- One at each end of a robot's crosswise travel; it carries the rubber buffer that stops a slide which creeps past its range.
- It stands on the beam's rail face, in line with a rail, in the same 20 mm wide seat. The seat has a 1 mm shoulder along one side.
- The buffer's foot is 23 mm beyond the rail's end. The beam has M6 threads 21 and 36 mm behind that foot.
- Buffer: 20 mm in diameter, M6 stud 6 mm long, axis 17.5 mm above the seat and parallel to the rail.
- The slide pushes with up to 760 N, about 22 mm above the seat. Normal stops never reach the buffer.
- Fixed from the open side of the beam.
- Needed: 600 a year.

The push tries to slide the block and to tip it over its rear edge. Two M6 screws at 9 kN hold about 2.7 kN by friction, against 760 N. Tipping takes 760 x 22 = 16.7 N m. With the block's rear edge 44 mm behind the buffer, the screws have levers of 23 and 8 mm, and the front one sees about 650 N more.

The block is 20 mm wide, like the seat, so the shoulder lines it up with the rail. At 28 mm high it backs the whole buffer, whose upper edge is at 27.5 mm. The buffer's thread, 7.5 mm deep with its pilot hole beyond, ends about 6 mm short of the first screw's hole.

Bar of 6061, milled in two set-ups and black anodised, is enough. Both screw heads are sunk. The block is symmetrical, so one piece serves both ends.

CAD program (build123d, mm):

```python
"""End block. Carries a buffer on its face x = 0."""

import math
from build123d import *

X = Vector(1, 0, 0)
Z = Vector(0, 0, 1)
PITCH = {3: 0.5, 4: 0.7, 5: 0.8, 6: 1, 8: 1.25, 10: 1.5, 12: 1.75, 16: 2}
TAP_DRILL = {3: 2.5, 4: 3.3, 5: 4.2, 6: 5, 8: 6.8, 10: 8.5, 12: 10.2, 16: 14}
CLEAR = {3: 3.4, 4: 4.5, 5: 5.5, 6: 6.6, 8: 9, 10: 11, 12: 13.5, 16: 17.5}
SINK = {3: 6.5, 4: 8, 5: 10, 6: 11, 8: 15}


def grid(xs, ys, zs):
    """Every point that has one of these coordinates along each axis."""
    return [Vector(x, y, z) for x in xs for y in ys for z in zs]


END_BLOCK_SIZE = (44, 20, 28)
END_BLOCK_SCREWS, END_BUFFER_X = (21, 36), 17.5


def cuboid(x0, x1, y0, y1, z0, z1, mode=Mode.ADD):
    with Locations(((x0 + x1) / 2, (y0 + y1) / 2, (z0 + z1) / 2)):
        Box(abs(x1 - x0), abs(y1 - y0), abs(z1 - z0), mode=mode)


def spun(profile):
    """A solid of revolution about z, from its corners (radius, z)."""
    return Solid.revolve(Face(Wire.make_polygon([(r, 0, z) for r, z in profile])), 360, Axis.Z)


def aim(point, way, across=None):
    """A place whose z axis points along way."""
    return Location(Plane(point, x_dir=across, z_dir=way))


def sink(places, way, profile, mode=Mode.SUBTRACT):
    """A round feature at each place; way points out of the face, and the profile's z is measured along it."""
    with Locations(*[aim(p, way) for p in places]):
        add(spun([(0, profile[0][1]), *profile, (0, profile[-1][1])] if profile[-1][0] else [(0, profile[0][1]), *profile]), mode=mode)


def tap(places, way, d, depth):
    """A blind thread, with its pilot hole three pitches deeper."""
    core, floor = TAP_DRILL[d] / 2, depth + 3 * PITCH[d]
    sink(places, way, [(d / 2, 0), (d / 2, -depth), (core, -depth), (core, -floor), (0, -floor - core * math.tan(math.radians(20)))])


def counterbore(places, way, d, depth):
    """For a cap screw whose head lies 0.5 below the face."""
    sink(places, way, [(SINK[d] / 2, 0), (SINK[d] / 2, -d - 0.5), (CLEAR[d] / 2, -d - 0.5), (CLEAR[d] / 2, -depth)])


length, width, height = END_BLOCK_SIZE
with BuildPart() as block:
    cuboid(-length, 0, -width / 2, width / 2, 0, height)
    counterbore(grid([-at for at in END_BLOCK_SCREWS], [0], [height]), Z, 6, height)
    tap([Z * END_BUFFER_X], X, 6, 7.5)

result = block.part
```
